- Last pinion of an input gear train; drives the toothed rim of a large ring.
- Rim: 156 teeth, module 1, 20 degrees, 6.4 mm wide, at 91.5 mm centre distance. The pinion has to turn 5.78 times for each turn of the rim.
- Seat: plain, ground to 17.04 h6, without a keyway. One pinion of each module sits on a solid shaft, the other on a hollow hub, whose 10 mm bore has two keyways, 12.8 mm across both; both pinions are the same piece.
- Torque: 7.6 Nm at the motor's peak, 8.9 Nm when the brake holds, both ways.
- Grease lubricated, in a closed box.
- Two per module, 800 a year.

The ratio and centre distance give 27 teeth of module 1. At 8.9 Nm the tooth force is 8.9 / 0.0135 = 660 N. Case-hardened 16MnCr5 suits that and the many load cycles.

With a plain seat, friction alone has to drive. The bore is ground to 17.00 H6, so the nominal interference is 0.04 mm and the least 0.018 mm. On the solid shaft that gives about 126 MPa of pressure and, at a friction of 0.12, about 44 Nm over the 6.4 mm between the bore's chamfers. On the hollow hub and at the least interference I estimate 11 Nm, which still exceeds the brake's 8.9 and should be tested.

The wall between bore and tooth root is 3.75 mm. The pinion is 7 mm wide, a little more than the rim, so the rim's whole width stays in mesh. It is flat on both sides and can be pressed on either way round.

CAD program (build123d, mm):

```python
"""Lay pinion."""

import math
from typing import NamedTuple
from build123d import *

class Gear(NamedTuple):
    """Involute spur teeth, pressure angle 20 degrees; a tooth points along +X."""
    module: float
    teeth: int
    shift: float = 0.0
    backlash: float = 0.06

    @property
    def pitch_d(self):
        return self.module * self.teeth

    @property
    def tip_d(self):
        return self.module * (self.teeth + 2 + 2 * self.shift)

    @property
    def root_d(self):
        return self.tip_d - 4.5 * self.module

    @property
    def base_r(self):
        return self.pitch_d / 2 * math.cos(PRESSURE)

    def half_tooth(self, r):
        """Half the angle that a tooth takes at radius r."""
        involute = lambda a: math.tan(a) - a
        thickness = self.module * (math.pi / 2 + 2 * self.shift * math.tan(PRESSURE)) - self.backlash
        return thickness / self.pitch_d + involute(PRESSURE) - involute(math.acos(min(1, self.base_r / r)))


class Turned(NamedTuple):
    """A piece that is round about Z: from start upward, steps of (diameter, end) outside and inside. Outer corners are chamfered, but for the diameters in sharp."""
    start: float
    outside: list
    inside: list = []
    chamfer: float = 0.3
    sharp: tuple = ()


def polar(r, angle, centre=(0, 0)):
    return centre[0] + r * math.cos(math.radians(angle)), centre[1] + r * math.sin(math.radians(angle))


PRESSURE = math.radians(20)
LAY_PINION_GEAR = Gear(1, 27)
LAY_PINION_W = 7
LAY_PINION_BORE = 17
LAY_PINION = Turned(0, [(LAY_PINION_GEAR.tip_d, LAY_PINION_W)], [(LAY_PINION_BORE, LAY_PINION_W)], sharp=(LAY_PINION_GEAR.tip_d,))


def corners(piece):
    """The half section of a turned piece as (radius, z, chamfer), counter-clockwise."""
    def steps(rows):
        starts = [piece.start, *(end for _, end in rows)]
        return [(d / 2, z) for (d, end), begin in zip(rows, starts) for z in (begin, end)]
    ring = steps(piece.outside) + steps(piece.inside or [(0, piece.outside[-1][1])])[::-1]
    out = []
    for a, b, c in zip(ring[-1:] + ring, ring, ring[1:] + ring[:1]):
        convex = (b[0] - a[0]) * (c[1] - b[1]) - (b[1] - a[1]) * (c[0] - b[0]) > 0
        room = min(math.dist(a, b), math.dist(b, c)) > 2.4 * piece.chamfer
        out.append((*b, piece.chamfer if convex and room and b[0] and 2 * b[0] not in piece.sharp else 0))
    return out


def chamfered(ring):
    """The points of an outline (x, y, chamfer) with its chamfers cut."""
    toward = lambda p, q: tuple(u + (v - u) * p[2] / math.dist(p[:2], q[:2]) for u, v in zip(p[:2], q[:2]))
    return [point for a, b, c in zip(ring[-1:] + ring, ring, ring[1:] + ring[:1]) for point in ((toward(b, a), toward(b, c)) if b[2] else (b[:2],))]


def half_section(points):
    with BuildSketch(Plane.XZ) as section:
        Polygon(*points, align=None)
    return section.sketch


def turn(piece, mode=Mode.ADD):
    revolve(half_section(chamfered(corners(piece))), Axis.Z, mode=mode)


def hob(gear, start, end):
    """Cuts the gaps between the teeth."""
    root, tip, pitch = gear.root_d / 2, gear.tip_d / 2, 360 / gear.teeth
    low = max(root, gear.base_r)
    flank = [(r, math.degrees(gear.half_tooth(r))) for r in (low + (tip + 0.1 - low) * k for k in (0, 0.08, 0.25, 0.5, 0.75, 1))]
    near, far = [polar(r, a) for r, a in flank], [polar(r, pitch - a) for r, a in flank]
    feet = [polar(root, flank[0][1]), polar(root, pitch - flank[0][1])]
    with BuildSketch() as gap:
        with BuildLine():
            Spline(near)
            Polyline(near[-1], polar(tip + 0.6, pitch / 2), far[-1])
            Spline(far)
            Polyline([near[0], *feet, far[0]] if low > root else feet)
        make_face()
    cutter = Solid.extrude(Pos(0, 0, start) * gap.face(), (0, 0, end - start))
    add([Rot(0, 0, pitch * k) * cutter for k in range(gear.teeth)], mode=Mode.SUBTRACT)


blank = LAY_PINION
gear = LAY_PINION_GEAR
start = 0
end = LAY_PINION_W

with BuildPart() as wheel:
    turn(blank)
    hob(gear, start, end)

result = wheel.part
```
